This part roofs the upper contact of an outdoor fuse cutout against rain and ice. It also backs the contact's spring.

- Datum: axis of an M10 carriage bolt with a 10 mm square neck, at the top face of the steel insert it clamps to. x runs forward to the fuse.
- Insert: 28 mm wide, ends at x = 19, with 5.5 mm holes at x = -12 and 12 for squaring this part.
- Contact leaf: 28 wide, 1.2 thick. It lies on top of this part back from x = 22, then slopes down through it to a seat 27 mm below the datum at x = 80.
- Terminal pad: 36 wide, 4 thick. It lies on the leaf, under the bolt's head, and reaches forward to x = 45, so it covers the opening that the leaf goes through.
- Spring: 10.5 mm outside, pushes up with 60 N at x = 103. A 4 mm stud inside it passes up through this part; its 7.5 mm head stops on top.
- Fuse cap: 27 mm across flats, below x = 103. It arrives from the front, so front and underside stay open.
- Quantity: 20,000 a year.

The roof must reach past the cap and resist 60 N on a long arm, yet let the leaf through. A flat 2 mm plate fails: beside the leaf's slot 17 mm of width remains, and 60 × 83 / 11.3 gives 440 MPa, far above the yield of DC01. Folding down two flanks, 27 mm high overall, adds some 480 mm³ of section modulus and brings the stress to about 10 MPa. The flanks also keep weather off the sides.

So it is a channel 159 mm long and 46 wide, pierced, trimmed and folded in a progressive die, then galvanised. The flanks rise at the front, where the cap comes in.

The slot is 14 × 29 mm for the 28 mm leaf. The stud's hole is 5.5, small enough to stop its head. An 11 mm square takes the bolt's neck. Two half-sheared pegs, 5 mm across and 1.2 high, drop into the insert's holes and square the hood without extra parts.

CAD program (build123d, mm):

```python
"""Hood. The brief's datum lies at x = 79, z = 262 here."""

from math import hypot
from build123d import *

INSERT_Z = 256
FLAT_T = 12
UPPER_BOLT_X = 79
BOLT_SQUARE = 11
PEG_D = 5
PEG_PITCH = 24
HOOD_PEG_H = 1.2
PEG_X = [UPPER_BOLT_X + side * PEG_PITCH / 2 for side in (-1, 1)]
TUBE_X = 182
HOOD_X, HOOD_W, HOOD_H, HOOD_T, HOOD_R = (56, 215), 46, 27, 2, 2
HOOD_TOP = INSERT_Z + FLAT_T / 2 + HOOD_T
SLOT_X = (99, 113)
SLOT_W = 29
STUD_HOLE = 5.5
HANGING = (Align.CENTER, Align.CENTER, Align.MAX)


def outline(*corners):
    """A face through corners (x, y), or (x, y, radius) where they are rounded."""
    if sum(a[0] * b[1] - a[1] * b[0] for a, b in zip(corners, corners[1:] + corners[:1])) < 0:
        corners = corners[::-1]
    with BuildSketch() as shape:
        Polygon(*[c[:2] for c in corners], align=None)
        for radius in sorted({c[2] for c in corners if len(c) == 3}):
            points = shape.vertices()
            fillet([min(points, key=lambda v: hypot(v.X - c[0], v.Y - c[1])) for c in corners if c[2:] == (radius,)], radius)
    return shape.sketch


def hood_side():
    """Corners (x, z) of the hood's flanks, from the roof at the back round to the roof at the front."""
    (back, front), rim = HOOD_X, HOOD_TOP - HOOD_H
    return [(back, HOOD_TOP), (back, rim + 10, 3), (back + 9, rim, 3), (front - 18, rim, 10), (front, rim + 7, 3), (front, HOOD_TOP)]


with BuildPart() as hood:
    with BuildSketch(Plane.YZ.offset(HOOD_X[0])):
        for wall, mode in ((0, Mode.ADD), (HOOD_T, Mode.SUBTRACT)):
            y, top, radius = HOOD_W / 2 - wall, HOOD_TOP - wall, HOOD_R + HOOD_T - wall
            add(outline((-y, HOOD_TOP - HOOD_H), (y, HOOD_TOP - HOOD_H), (y, top, radius), (-y, top, radius)), mode=mode)
    extrude(amount=HOOD_X[1] - HOOD_X[0])
    with BuildSketch(Plane.XZ):
        add(outline(*hood_side()))
    extrude(amount=HOOD_W, both=True, mode=Mode.INTERSECT)
    with BuildSketch(Plane.XY.offset(HOOD_TOP)):
        with Locations((UPPER_BOLT_X, 0)):
            Rectangle(BOLT_SQUARE, BOLT_SQUARE)
        with Locations((sum(SLOT_X) / 2, 0)):
            Rectangle(SLOT_X[1] - SLOT_X[0], SLOT_W)
        with Locations((TUBE_X, 0)):
            Circle(STUD_HOLE / 2)
    extrude(amount=-HOOD_T, mode=Mode.SUBTRACT)
    for z, mode in ((HOOD_TOP - HOOD_T, Mode.ADD), (HOOD_TOP, Mode.SUBTRACT)):  # half-sheared pegs
        with Locations(*[(x, 0, z) for x in PEG_X]):
            Cylinder(PEG_D / 2, HOOD_PEG_H, align=HANGING, mode=mode)

result = hood.part
```
